- Job: carries one outer corner of the electronics tray inside the hull of an outdoor inspection robot.
- Datum: the inner face of the hull's side wall (flat aluminium sheet, 2.28 mm) and the tray's underside, which is level and square to it.
- The tray's edge lies 34.7 mm from the wall. One M5 screw comes down through the tray 43.7 mm from the wall. Nobody can reach under the tray to hold anything.
- Load: 80 N downward at the screw, when the robot drops off a kerb.
- Room: cables rise along the wall 24 mm to one side of the screw's line. Below the tray 50 mm are free.
- Dry inside, -20 to +55 °C.
- 200 a year.

The tray needs a level seat 44 mm out from a thin wall, with a thread that holds itself. An angle of 2.28 mm aluminium 5052 with a gusset under its fold does it: laser cut, bent once, and welded to the wall, which is the same metal and gauge.

The shelf reaches 53.7 mm from the wall, so it ends 10 mm past the screw's axis. The upright leg hangs below it, 35 mm high in all, and gives the weld its length. At 36 mm wide the ledge stays 6 mm clear of the cables.

The load would bend a plain angle most at the fold: 80 N × 43 mm = 3.4 N m on a section of 31 mm³, or 110 MPa, somewhat over half the unwelded sheet's yield. But the weld to the wall ends right at the fold and softens it to a yield of about 65 to 90 MPa, so a plain angle is 20 to 45 MPa over and stays bent after such a drop. A triangular gusset of the same sheet, 28 mm along the shelf and 28 mm down the leg, is therefore welded under the middle of the fold, with 5 mm of its inner corner cut off to clear the bend. It turns the 3.4 N m into a pull in the shelf and a push on the leg 18 mm lower, 190 N each. The pull acts 3.4 mm above the end of the wall's weld and bends the fold with 0.65 N m, or 21 MPa. The gusset ends 9 mm short of the nut, and the shelf beyond it sees 80 N × 13.4 mm = 1.1 N m, or 34 MPa, about half of what the softened sheet bears. A 6.4 mm hole takes a self-clinching M5 nut, pressed in after the gusset is welded on, whose heat would loosen it, and before the ledge is welded to the wall, so the screw is driven from above alone. The free corners are rounded to 3 mm.

The part in CadQuery (millimetres):

```python
"""Tray ledge. The wall's inner face is at y = 274.72, the tray's underside at z = 205 and the screw at x = 0. z is up, and the shelf reaches from the wall toward -y."""

import cadquery as cq

HULL = 2.28
CLINCH = {4: (5.4, 7.9, 2), 5: (6.4, 8.7, 2), 6: (8.7, 11, 4)}  # self-clinching nuts: shank, body, height
TUB_Y = 277
TRAY_Z = 205
LEDGE_W = 36
LEDGE_SCREW = 231
GUSSET, GUSSET_CUT = 28, 5  # its two legs, and the corner cut off to clear the bend

side = TUB_Y - HULL
bottom = TRAY_Z - 2 * HULL - 30
tip = LEDGE_SCREW - 10

# the bent sheet, drawn from the side
ledge = (
    cq.Workplane("YZ")
    .moveTo(side, bottom)
    .lineTo(side, TRAY_Z - 2 * HULL)
    .tangentArcPoint((-2 * HULL, 2 * HULL))
    .lineTo(tip, TRAY_Z)
    .lineTo(tip, TRAY_Z - HULL)
    .lineTo(side - 2 * HULL, TRAY_Z - HULL)
    .tangentArcPoint((HULL, -HULL))
    .lineTo(side - HULL, bottom)
    .close()
    .extrude(LEDGE_W / 2, both=True)
    .edges("(|Y and <Z) or (|Z and <Y)")
    .fillet(3)
)

# the gusset, welded in before the nut is pressed
gusset = (
    cq.Workplane("YZ", origin=(0, TUB_Y - 2 * HULL, TRAY_Z - HULL))
    .polyline([(-GUSSET_CUT, 0), (-GUSSET, 0), (0, -GUSSET), (0, -GUSSET_CUT)])
    .close()
    .extrude(HULL / 2, both=True)
)

nut_hole = (
    cq.Workplane("XY", origin=(0, LEDGE_SCREW, TRAY_Z))
    .circle(CLINCH[5][0] / 2)
    .extrude(-HULL)
)

result = ledge.union(gusset).cut(nut_hole)
```
